Where a cable enters our outdoor control box, the gap round it has to be closed against rain, to IP44. The box has two such entries, so we need 40,000 pieces a year. The cable's jacket is round and 11 mm across. It passes through the middle of a 15 mm hole in a plastic wall 3.3 mm thick. Inside the box, a cable clamp begins 2.4 mm behind the wall. That clamp takes all pull, so this part only seals. Outside, the cable is free and gets bent to every side when people coil the cable or hang up the box. The part is fitted first, from outside; the cable is then pushed through it by hand. Temperatures range from -25 to +50 °C, often in sunlight.

EPDM stands sun and rain and stays flexible in the cold. Compression moulding suits the shape, with a split plate for the groove.

The seal lies in the wall. There the rubber is (15.6 - 10.2) / 2 = 2.7 mm thick, while hole and jacket leave (15 - 11) / 2 = 2.0 mm. That squeezes it by 26%.

A 20 mm flange outside and a 17 mm barb inside hold the part in the wall. The barb tapers to 14.5 mm, so it starts into the 15 mm hole by hand. It reaches 1.8 mm inward, short of the clamp at 2.4 mm.

A bent cable would pull away from a seal that is only as long as the wall is thick. A sleeve therefore runs on to 8 mm outside the wall. It tapers from 2.4 to 1.0 mm in thickness, so its soft end follows the jacket. The whole bore is 10.2 mm.

CAD program (build123d, mm):

```python
"""Grommet."""

from build123d import *

CABLE_D = 11
ENTRY_D = 15
ENTRY_WALL = 3.3
GROMMET_D = 20
GROMMET_LIP = 1.8
GROMMET_SLEEVE = 8
ADD = Mode.ADD


def turned(*points, mode=ADD):
    """Revolves a profile of (diameter, z) about z."""
    revolve(Face(Wire.make_polygon([(d / 2, 0, z) for d, z in points])), Axis.Z, mode=mode)


half, bore = ENTRY_WALL / 2, CABLE_D - 0.8
lip, tip = half + GROMMET_LIP, half + GROMMET_SLEEVE
with BuildPart() as grommet:  # a tapered sleeve and a flange outside the wall, a barb inside
    turned((bore, tip), (bore + 2, tip), (ENTRY_D, lip), (GROMMET_D - 2, lip), (GROMMET_D, lip - 1), (GROMMET_D, half), (ENTRY_D + 0.6, half),
           (ENTRY_D + 0.6, -half), (ENTRY_D + 2, -half), (ENTRY_D + 2, -half - 0.5), (ENTRY_D - 0.5, -lip), (bore, -lip))

result = grommet.part
```
